Small plastic rollers carry the slack upper run of a robot's rubber track. Each turns on one ball bearing, and something has to keep that bearing in the roller. That is your part: four a machine, 600 a year.

Datum: the roller's axis and its outer face. The roller is acetal, 60 in diameter, with 2.8 mm pilot holes for 3.5 mm tapping screws at four points on a 44 circle. The bearing is 12 × 32 × 10, flush with the outer face. Its outer ring turns with the roller. Its inner ring, about 18.4 across, stands still, clamped by an M6 screw with an 18 mm washer that must go on and off with your part in place.

The belt's upper run weighs about 25 N, and sideways it pushes with less than that. Mud and water get everywhere.

The part turns with the outer ring and must not touch the inner one. A flat ring does that. I cut it by laser from 2.5 mm stainless steel 304, since paint would soon wear off in mud.

The 20 mm hole clears the 18 mm washer and the standing inner ring, so the roller's clamp screw can be undone without removing the cap. From there the disc reaches out to 40 mm, right across the bearing's outer ring and on to the roller's face.

The four screws lie on a 44 mm circle, outside the disc, so each has a rounded ear of 4.5 mm radius with a 3.8 mm hole. Over the ears the cap measures 53 mm, inside the roller's 60. With a side push under 25 N, four tapping screws in acetal are lightly loaded.

CAD program (build123d, mm):

```python
"""Roller cap."""

import math
from build123d import *

CAP_D = 40
CAP_T = 2.5
CAP_PCD = 44


def polar(r, angle, centre=(0, 0)):
    return centre[0] + r * math.cos(math.radians(angle)), centre[1] + r * math.sin(math.radians(angle))


def ring_of(count, diameter, start=45):
    return [polar(diameter / 2, start + 360 * k / count) for k in range(count)]


hole = 20

with BuildPart() as disc:
    with BuildSketch() as flat:
        Circle(CAP_D / 2)
        with Locations(*ring_of(4, CAP_PCD, 0)):
            Circle(4.5)
        fillet(flat.vertices(), 1.5)
        Circle(hole / 2, mode=Mode.SUBTRACT)
        with Locations(*ring_of(4, CAP_PCD, 0)):
            Circle(1.9, mode=Mode.SUBTRACT)
    extrude(amount=CAP_T)

result = disc.part
```
